The free end of a ball screw turns inside a hollow steel rod and must be kept from whipping. This part steadies it: the rod's bore is 38.1 mm and slides past at 100 mm/s, while the screw turns at up to 600 rpm. The screw ends in a 14.9 mm seat. Measured from the seat's shoulder, a steel stop ring, 29 mm outside, fills the first 2.28 mm and a circlip closes the seat at 9.2 mm. The far end of the rod is shut, so the air beyond this part must get past it at every stroke. There is a little grease and hardly any side load. Yearly need: 400.

The bush both turns and slides on steel with little grease, at a rim speed of π × 0.0377 × 10 = 1.2 m/s. Acetal does that without scoring the rod's bore, and is turned from rod.

At 37.7 mm outside it leaves 0.2 mm all round in the 38.1 mm bore: close enough to steady the screw, loose enough not to fight the rod's own guides. Its 15 mm bore runs on the 14.9 mm seat, so it may float and lag behind the screw. A length of 6.7 mm leaves 0.2 mm of end play between stop ring and circlip.

Three 3 mm holes on a 31.5 mm circle let the air through; the stop ring covers only 0.25 mm of each at its inner edge. With the gap round the rim they open about 44 mm², so the 1,140 mm² bore moving at 100 mm/s drives the air at only 2.6 m/s. Edges are broken by 0.5 mm, so the rim doesn't catch in the bore.

The model, in build123d:

```python
"""Tip bush. Its face at z = 0 lies on the stop ring, 2.28 mm from the seat's shoulder."""

import math
from build123d import *

EDGE = 0.5  # broken edges and lead-ins
TIP_D = 15
TIP_BUSH_D = 37.7
TIP_BUSH_L = 6.7
TIP_VENT_D, TIP_VENT_PCD = 3, 31.5
RIM_ANGLES = (60, 180, 300)


def chamfered(points):
    """The corners of a half section with their chamfers worked in."""
    out = []
    for before, (d, z, *size), after in zip([points[-1], *points], points, [*points[1:], points[0]]):
        for other in (before, after) if size else ():
            share = size[0] / math.hypot((other[0] - d) / 2, other[1] - z)
            out.append((d + (other[0] - d) * share, z + (other[1] - z) * share))
        if not size:
            out.append((d, z))
    return out


def half_section(*points):
    with BuildSketch(Plane.XZ) as section:
        Polygon(*[(d / 2, z) for d, z in chamfered(points)], align=None)
    return section.sketch


def ring_section(bore, outside, low, high, edge=0):
    size = (edge,) if edge else ()
    return half_section((bore, low, *size), (outside, low, *size), (outside, high, *size), (bore, high, *size))


def sink(*points):
    """Cuts a round hole of this wall, from its mouth at z = 0 downward, at each current location."""
    wall = half_section((0, points[0][1]), *points, *([(0, points[-1][1])] if points[-1][0] else []))
    add(Solid.revolve(wall.face(), 360, Axis.Z), mode=Mode.SUBTRACT)


def plain_hole(d, depth):
    sink((d, 0), (d, -depth))


def on_circle(pcd, angles):
    return [(pcd / 2 * math.cos(math.radians(a)), pcd / 2 * math.sin(math.radians(a))) for a in angles]


def from_above(points, z):
    return [Pos(x, y, z) for x, y in points]


TIP_VENTS = on_circle(TIP_VENT_PCD, RIM_ANGLES)

with BuildPart() as bush:
    revolve(ring_section(TIP_D, TIP_BUSH_D, 0, TIP_BUSH_L, EDGE), Axis.Z)
    with Locations(from_above(TIP_VENTS, TIP_BUSH_L)):  # air passes as the rod moves
        plain_hole(TIP_VENT_D, TIP_BUSH_L)

result = bush.part
```
